Behind a small hatch at the front of a mobile building-site robot, this part holds the 230 V charging inlet, three M5 earth screws and the M5 stud of the magnet that keeps the hatch shut. Measured from the inlet's axis, x to the right and z up, the inlet has a 23.6 mm body, a 26 × 31 mm flange and M3 screws at (-9.5, 12) and (9.5, -12); the magnet sits at (84, -80), and the earth lugs need a row within easy reach of the inlet. Everything stands on a 40 mm wide steel tube of the welded chassis, whose top is 108 mm below the axis, and the hatch opening spans x -22 to 114 and z -100 to 80. Allow for a 200 N tug straight out on the locked cable, in dusty and damp air; 100 are needed a year.

One flat plate can carry all three functions, so there is no need for a folded bracket. It is S235, laser-cut, and welded upright on the chassis tube, which also makes the earth path. It is painted with the chassis against the damp; the threads and the faces under the three earth lugs are masked and stay bare, because paint there would break that path.

The plate is 124 mm wide and 138 mm high. Its lower edge is the weld line. A 200 N tug at 108 mm gives 21.6 N m there; on 124 × 5 mm that is about 42 MPa, so 5 mm is stiff and strong enough. The same thickness gives the M5 earth screws and magnet stud a full diameter of thread, without weld nuts.

The inlet's hole is 24 mm, 0.4 mm over its body. The earth threads lie in a row at x = 32, 52 and 72, 30 mm below the axis, clear of the inlet's flange. The small holes are drilled and tapped in a jig so that their threads are clean. The top corners have an 8 mm radius because hands reach in here.

CAD program (build123d, mm):

```python
"""Inlet plate. Welded on the right front sill; origin on the inlet's axis."""

from build123d import *

DECK_Z = 272
SILL_H = 70
SILL_TOP = DECK_Z + SILL_H
Y = Vector(0, 1, 0)
Z = Vector(0, 0, 1)
CUT = Mode.SUBTRACT
LOW = (Align.CENTER, Align.CENTER, Align.MIN)


def at(point, z=Z, x=None):
    """A place at the point, with its z and x along these directions."""
    return Location(Plane(Vector(point), x_dir=x, z_dir=z))


def boss(points, along, d, length, mode=Mode.ADD):
    with Locations(*[at(p, along) for p in points]):
        Cylinder(d / 2, length, align=LOW, mode=mode)


def holes(points, along, d, depth):
    boss(points, along, d, depth, CUT)


def outline(points, plane=Plane.XY):
    """A sketch through the points; a third number rounds that corner."""
    with BuildSketch() as sketch:
        with BuildLine():
            Polyline(*[p[:2] for p in points], close=True)
        make_face()
        for p in points:
            if len(p) > 2 and p[2]:
                fillet(sketch.vertices().sort_by_distance((p[0], p[1], 0))[0], p[2])
    return plane * sketch.sketch


INLET_AT = (278, 450)
INLET_T = 5
INLET_SCREWS = [(-9.5, 12), (9.5, -12)]
EARTH_XS = (310, 330, 350)
EARTH_Z = 420
HATCH_MAGNET_AT = (362, 370)

(x, z), low = INLET_AT, SILL_TOP - INLET_AT[1]
with BuildPart() as plate:
    extrude(outline([(-24, low), (100, low), (100, 30, 8), (-24, 30, 8)], Plane.XZ), amount=INLET_T, dir=Y)
    holes([(0, 0, 0)], Y, 24, INLET_T)
    holes([(u, 0, v) for u, v in INLET_SCREWS], Y, 3, INLET_T)
    holes([(u - x, 0, EARTH_Z - z) for u in EARTH_XS], Y, 5, INLET_T)
    holes([(HATCH_MAGNET_AT[0] - x, 0, HATCH_MAGNET_AT[1] - z)], Y, 5, INLET_T)

result = plate.part
```
